Three bare copper wires, two of them at 230 V, run behind a module of three C13 outlets. This piece shuts them in and backs them up when a plug is pushed home. Datum: the module's flat back and its centre, in mm.

- Module 84.5 long; the next one butts on it.
- Wires 2.5 thick at 0 and ±7 across, from 3.0 to 5.5 behind the datum. Contact strips 4.4 wide lie between them and the module.
- Outlets at -24, 0 and 24 along; each may be pushed with 50 N.
- Four hooks, 7 wide, at -26 and 22 along. Their arms stand at ±14.95, their barbs reach in to ±14.15 and catch at 10.3 behind.
- Under each barb the module has a window 1.5 × 7.4, just inside the arm.
- The wires shift lengthwise by a few tenths with heat.
- 120,000 a year; it goes on by hand, without tools.

The piece is an insulating tray that must bear a push, so it is moulded in polycarbonate V0, which is tough. Its shape draws straight from the mould.

It is 29.6 mm wide, so the barbs overlap it by 0.65 a side, and 10 high, which leaves 0.3 under them. Its length of 84.1 keeps it inside the module's ends.

Four lengthwise ribs, 1.3 thick at the root, reach the module's back and form a separate duct for each wire. At each outlet a cross rib of 1.5 mm forms saddles just behind the wires, so the push goes straight into the tray. A push at 24 mm loads the nearest pair of hooks with about 26 N each. Forks on the saddles narrow from 3.1 to 2.54 mm and centre the wires, yet let them slide lengthwise.

Four tabs, 1.5 high, enter the module's windows and locate the cover.

The model, in FreeCAD:

```python
"""C13 cover."""

from math import radians, tan

import FreeCAD as App
import Part
from FreeCAD import Vector

DRAFT, ROOT_R = 0.5, 0.5
PLAY = 0.2
C13 = dict(length=84.5, recess=(30.5, 22.5, 5, 7), deep=18, hooks=(-26, 22),
           saddles=(-24, 0, 24))
C19 = dict(deep=21)
THIN = 1.5
HOOK_W = 7
COVER_H, COVER_RIB, SADDLE_FORK = 10, 1.3, 2
BUS = C19["deep"] + THIN
TRUNK_D = 2.5
TRUNK_PITCH = 7


def hook_x(kind):
    return kind["recess"][0] / 2 - 0.3


def drafted_block(width, depth, height, base):
    """A block centred on base, its four sides leaning in by DRAFT going up."""
    x, y, inset = width / 2, depth / 2, height * tan(radians(DRAFT))
    block = Part.makeWedge(-x, 0, -y, -y + inset, -x + inset,
                           x, height, y, y - inset, x - inset)
    block.rotate(Vector(0, 0, 0), Vector(1, 0, 0), 90)
    block.translate(base)
    return block


kind = C13

half, length = hook_x(kind) - 0.15, kind["length"] - 2 * PLAY
floor, saddle = THIN - COVER_H, kind["deep"] + THIN - BUS - TRUNK_D
lean = -floor * tan(radians(DRAFT))
side = half - COVER_RIB / 2

ribs = [
    drafted_block(COVER_RIB, length, -floor, Vector(x, 0, floor))
    for x in (-side, -TRUNK_PITCH / 2, TRUNK_PITCH / 2, side)
]
plate = Part.makeBox(2 * half, length, THIN, Vector(-half, -length / 2, -COVER_H))
part = plate.multiFuse(ribs).removeSplitter()

# The edges on the floor, where walls grow from it.
roots = [
    edge for edge in part.Edges
    if edge.BoundBox.YLength > length / 2
    and abs(edge.CenterOfMass.z - floor) < 0.01
    and abs(edge.CenterOfMass.x) < half - 1
]
part = part.makeFillet(ROOT_R, roots)

# saddles take the plug's push
saddles = [
    drafted_block(2 * half - COVER_RIB, THIN, saddle + SADDLE_FORK - floor, Vector(0, y, floor))
    for y in kind["saddles"]
]
part = part.multiFuse(saddles).removeSplitter()

# forks centre the contacts
top = (TRUNK_D + 0.6) / 2
bottom = top - SADDLE_FORK / tan(radians(82))
forks = []
for x in (-TRUNK_PITCH, 0, TRUNK_PITCH):
    outline = Part.makePolygon([
        Vector(x - bottom, -length / 2, saddle),
        Vector(x + bottom, -length / 2, saddle),
        Vector(x + top, -length / 2, saddle + SADDLE_FORK),
        Vector(x - top, -length / 2, saddle + SADDLE_FORK),
        Vector(x - bottom, -length / 2, saddle),
    ])
    forks.append(Part.Face(outline).extrude(Vector(0, length, 0)))
part = part.cut(forks)

# tabs locate it in the hooks' windows
tabs = [
    drafted_block(COVER_RIB - 2 * lean, HOOK_W, THIN, Vector(x, y, 0))
    for y in kind["hooks"] for x in (-side, side)
]
part = part.multiFuse(tabs).removeSplitter()

result = part
Part.show(result)
```
